Front cover of a contactor, over its six control terminals. Millimetres: x from the middle, y up from the axis, z forward from the back.
- It sits on a housing 45 wide at z = 70.5 and snaps over hooks at x = ±21.2, y within ±4, z = 81.8.
- Terminals at x = −5.35, 5.35 and 16.05, y = ±19.6; strip fronts at z = 76.3. Screw heads are 6.4 across. Captive washers, 8.7 x 7.2, must stay in and open 2.8 for wires from above and below.
- A moving indicator, 17.4 x 4.1, centred on y = −1.25, ends at z = 92.5.
- A clear shield hinges on x = −20.5, z = 92.7. Its 1.6 pins, flatted to 1.1, lie at y = 0.6, −5.8 and −12.2, and it must come off only near one angle. Its catch, at x = 18.2 and y = −12.8 to −9.2, needs an edge at z = 84.7.
- A marker tag, 19.9 x 7.1 x 1, slides in from below.
- Power screws from y = ±26.9 outward stay uncovered.

The uncovered power screws limit the height, so I make the block 52.4 mm high. A nose 29 mm high stands in the middle for indicator, shield and tag. It is injection moulded in white PA6-GF30 V0, with slides for the wire entries and side windows.

Each screw has a 6.8 mm hole: the 6.4 mm head can rise into it, but the washer can't follow. A step in the cell stops the washer once it has opened 2.8 mm. Wires enter through openings 8.8 x 6.2 mm.

On each side a window of 8 x 5 mm catches a hook by 0.6 mm. The hinge is three hooks, 1.2 mm wide, with a 1.8 mm bore and a 1.3 mm slot to the front. A 1.6 mm pin can't leave through that slot until its flat lines up with it. Below the 18.8 x 5.5 mm indicator window, a dovetail takes the tag, with a blind dent for a barb and a small hole for prising it out.

The part in build123d (millimetres):

```python
"""Control block."""

import math
from build123d import *

HALF_W = 22.5
WALL, DRAFT, PLAY, SEAT_PLAY = 1.5, 0.5, 0.2, 0.1
POWER_Z = 70.5
INNER_X = 20.9
CONTROL_Y, CONTROL_Z, CONTROL_CELL_Z = 26.2, 85.5, 82.5
NOSE_Y, NOSE_Z, LAND_Z, NOSE_INSIDE = 14.5, 93.5, 92.7, 90.3
AUX_PITCH, AUX_SCREW_Y, AUX_HOLE = 10.7, 19.6, 6.8
NO_X, NC_X, COIL_X = WAYS = [k * AUX_PITCH for k in (-0.5, 0.5, 1.5)]
WINDOW_X = 9.4
WINDOW_Y = (-4, 1.5)
CORNER_X, CORNER_Z, SEAM_Y, SEAM_NICK_Z = 21.5, (79.5, 84), 13.3, 75
CATCH_X = 20.5
CATCH_Y = 4
CATCH_Z = (81.7, 86.7)
TAG_Y, TAG_T, TAG_LIP, PRY_Y = -7, 1, 0.65, -10.5
HINGE_X = -20.5
BARREL_D = 2.6
PIN_D = 1.6
HINGE_END = -13
CLIPS, CLIP_W = (0.6, -5.8, -12.2), 1.2
PIN_FLAT = 0.3
FLAT_SIDES = (-1, 1, 1)
TAB_X = (18.2, 19.4)
TAB_Y = (-12.8, -9.2)
TAB_Z = 84.7
AUX_WALL = (10.1, 11.2)
AUX_T = 1
AUX_SEAT = 75.3
LINK_Y = 16.9
LINK_W = 2.4
WASHER = (8.7, 7.2)
WASHER_BACK = 5.7
WASHER_T = 1
WASHER_DROP = 0.5
CELL_W = 9
CELL_REACH = 4
HEAD_ROOM = 7.5
FLAT_L = 7.4
CLAMP_OPEN, CLAMP_BACK = 2.1, 0.7
CLAMP_H = CLAMP_OPEN + WASHER_DROP + WASHER_T
CLAMP_STOP = CLAMP_H + CLAMP_BACK - WASHER_DROP * (HEAD_ROOM - WASHER_BACK) / (WASHER[0] - WASHER_BACK)
DOWN = Vector(0, -1, 0)
FRONT = Vector(0, 0, 1)
REAR = Vector(0, 0, -1)
ON_FLOOR = (Align.CENTER, Align.CENTER, Align.MIN)
CUT = Mode.SUBTRACT


def about(width, middle=0):
    return middle - width / 2, middle + width / 2


def both(half):
    return -half, half


def side(sign, span):
    return sorted(sign * v for v in span)


def symmetric(half):
    """A closed outline from its right half."""
    return [*half, *((-x, y) for x, y in reversed(half))]


def box(x, y, z, mode=Mode.ADD):
    """A block between three spans, too shallow to need draft."""
    with Locations((x[0], y[0], z[0])):
        return Box(x[1] - x[0], y[1] - y[0], z[1] - z[0], align=Align.MIN, mode=mode)


def boss(x, y, z, pull, mode=Mode.ADD):
    """A block drafted for steel that leaves along pull; the spans hold at its root."""
    low, high = (Vector(*corner) for corner in zip(x, y, z))
    size = high - low
    depth = abs(size.dot(pull))
    across = size.Y + size.Z - depth
    lean = depth * math.tan(math.radians(-DRAFT if mode == CUT else DRAFT))
    with Locations(Pos((low + high) / 2) * Rot(math.degrees(math.atan2(pull.Z, pull.Y)), 0, 0)):
        return Wedge(size.X, depth, across, lean, lean, size.X - lean, across - lean, mode=mode)


def pocket(x, y, z, pull):
    """A drafted hollow that opens along pull; the spans hold at its floor."""
    return boss(x, y, z, pull, CUT)


def pins(places, d, z, mode=Mode.ADD):
    with Locations(*((x, y, z[0]) for x, y in places)):
        Cylinder(d / 2, z[1] - z[0], align=ON_FLOOR, mode=mode)


def wedge(x, corners, mode=Mode.ADD):
    """A (y, z) outline extruded over a span of x."""
    with BuildSketch(Plane.YZ.offset(x[0])) as outline:
        Polygon(*corners, align=None)
    extrude(outline.sketch, x[1] - x[0], dir=(1, 0, 0), mode=mode)


def hollow_control_block():
    flat, cell = AUX_SEAT + AUX_T, about(2 * CELL_REACH, AUX_SCREW_Y)
    seat = (POWER_Z, flat + PLAY)
    pocket(both(CATCH_X), both(NOSE_Y - WALL), (POWER_Z, NOSE_INSIDE), REAR)
    box(both(CATCH_X), (3, NOSE_Y - WALL), (NOSE_INSIDE, NOSE_Z - 2), CUT)
    for s in (1, -1):  # screw cells: the wall beside them holds the strips down, and a step stops the washer out of a finger's reach
        pocket(about(CELL_W, -COIL_X), side(s, (NOSE_Y + 0.5, CONTROL_Y - 2)), (POWER_Z, CONTROL_CELL_Z), REAR)
        for x in WAYS:
            pocket(about(CELL_W + SEAT_PLAY, x), side(s, (NOSE_Y if x == COIL_X else AUX_WALL[0], cell[1])), seat, REAR)
            pocket(about(CELL_W, x), side(s, cell), (POWER_Z, flat + CLAMP_STOP), REAR)
            pocket(about(HEAD_ROOM, x), about(HEAD_ROOM, s * AUX_SCREW_Y), (POWER_Z, CONTROL_CELL_Z), REAR)
        pocket((COIL_X, INNER_X + PLAY), about(LINK_W + 0.8, s * LINK_Y), seat, REAR)


def hinge_bore():
    with BuildSketch(Plane((HINGE_X, CLIPS[0] + CLIP_W / 2, LAND_Z), x_dir=(1, 0, 0), z_dir=DOWN)) as bore:
        Circle((PIN_D + PLAY) / 2)
    extrude(bore.sketch, 50, mode=CUT)


wall_y, rebate = CONTROL_Y - WALL, LAND_Z - BARREL_D / 2 - PLAY
with BuildPart() as block:
    boss(both(HALF_W), both(CONTROL_Y), (POWER_Z, NOSE_Z), FRONT)
    for s in (1, -1):
        pocket(both(30), side(s, (NOSE_Y, 30)), (CONTROL_Z, NOSE_Z), FRONT)
    fillet(block.edges().group_by(Axis.Z)[-1], 0.7)
    fillet([e for e in block.edges().filter_by_position(Axis.Z, CONTROL_Z - 0.1, CONTROL_Z + 0.1) if abs(e.center().Y) > wall_y], 0.5)
    hollow_control_block()
    for s in (1, -1):
        pins([(x, s * AUX_SCREW_Y) for x in WAYS], AUX_HOLE, (CONTROL_CELL_Z, CONTROL_Z), CUT)
        for x in WAYS:  # wire entries, with ribs between them
            box(about(CELL_W - PLAY, x), side(s, (AUX_SCREW_Y + FLAT_L / 2, 30)), (AUX_SEAT + AUX_T, CONTROL_CELL_Z), CUT)
        for x in (0, AUX_PITCH):
            wedge(about(1.4, x), [(s * (CONTROL_Y + 0.5), POWER_Z), (s * (CONTROL_Y - 0.2), POWER_Z), (s * (CONTROL_Y - 0.2), CONTROL_CELL_Z)])
        box(side(s, (20, 30)), both(CATCH_Y), CATCH_Z, CUT)
        for t in (1, -1):  # corner notches and side seams
            box(side(s, (CORNER_X, 30)), side(t, (wall_y - 0.3, 30)), CORNER_Z, CUT)
            box(side(s, (HALF_W - 0.35, 30)), about(0.3, t * SEAM_Y), (POWER_Z, CATCH_Z[1]), CUT)
            box(side(s, (HALF_W - 0.5, 30)), side(t, (SEAM_Y - 0.8, SEAM_Y)), about(1, SEAM_NICK_Z), CUT)
    box((HINGE_X + 3, 30), (-20, WINDOW_Y[1]), (LAND_Z, NOSE_Z), CUT)  # the shield's land
    box((-30, HINGE_X + 3), (HINGE_END, WINDOW_Y[1]), (LAND_Z, NOSE_Z), CUT)
    box((-30, HINGE_X + BARREL_D / 2 + 0.15), (HINGE_END, WINDOW_Y[1]), (rebate, NOSE_Z), CUT)
    for y, s in zip(CLIPS, FLAT_SIDES):  # hooks that the flats of the shield's pins pass only at the angle at which it is fitted
        box(about(3.5, HINGE_X), about(CLIP_W, y), about(3, LAND_Z - 0.1))
        box([HINGE_X + x for x in side(s, (-PIN_FLAT - 0.15, PIN_D / 2 + 0.05))], about(CLIP_W, y), (LAND_Z, LAND_Z + 2), CUT)
    hinge_bore()
    box(both(WINDOW_X), WINDOW_Y, (NOSE_INSIDE, NOSE_Z), CUT)
    box((TAB_X[0], CATCH_X), (TAB_Y[0] - PLAY, TAB_Y[1] + PLAY), (NOSE_INSIDE, NOSE_Z), CUT)
    boss((TAB_X[0] - WALL, TAB_X[0]), (-NOSE_Y + 1, TAB_Y[1]), (TAB_Z, NOSE_INSIDE), REAR)  # the shield catches behind this
    with BuildSketch(Plane.XZ.offset(-TAG_Y)):  # dovetail for the tag
        Polygon(*symmetric([(WINDOW_X + TAG_LIP, LAND_Z - TAG_T), (WINDOW_X, LAND_Z)]), align=None)
    extrude(amount=10, mode=CUT)
    pins([(WINDOW_X + 0.6, PRY_Y)], 1.8, (LAND_Z - TAG_T, NOSE_Z), CUT)  # the tag is prised out here
    box(both(1.7), (PRY_Y - 1.1, PRY_Y + 1.4), (LAND_Z - TAG_T - 0.5, NOSE_Z), CUT)  # blind dent for the tag's barb

result = block.part
```
